On each side of a track's idler wheel, something has to fill the space between a bearing and the fork that carries the wheel. The bearing is a 6205: its inner ring has a bore of 25 mm and is 33.6 across, and its outer ring turns. From the ring's face to the fork arm is 12 mm. The axle passes through and is 24.8 mm there; it ends 0.5 short of the arm.

An M16 bolt in the axle's end pulls the arm in, and your piece passes that force, up to 40 kN, to the inner ring. It must not touch anything that turns. Wet and muddy; 1,200 a year.

Because the axle stops short of the arm, the bolt's force goes through this ring, and its length of 12 mm sets where the wheel sits in the fork.

It may touch only the bearing's inner ring, which is 33.6 mm across. Tube of 31.75 mm stays inside that, and with a wall of 3.3 mm its bore is 25.15, which slips over the 24.8 mm axle end. So only the ends and the edges need turning.

With 0.4 mm chamfers, 223 mm² of face remain, and 40 kN makes 179 MPa. That is below the 235 MPa yield of S235, so no better steel is called for. It is zinc plated, since paint under a clamped face would creep and let the bolt go slack.

The model, in CadQuery:

```python
"""Idler spacer."""

import cadquery as cq

IDLER_TUBE = (31.75, 3.3)
PAIR = 20  # half the width over a pair of bearings
FORK_IN = 32


def make_ring(bore, outside, length, edge=0.0):
    ring = cq.Workplane("XY").circle(outside / 2).circle(bore / 2).extrude(length)
    if edge:
        ring = ring.edges("%CIRCLE").chamfer(edge)
    return ring


tube = IDLER_TUBE
length = FORK_IN - PAIR

result = make_ring(tube[0] - 2 * tube[1], tube[0], length, 0.4)
```
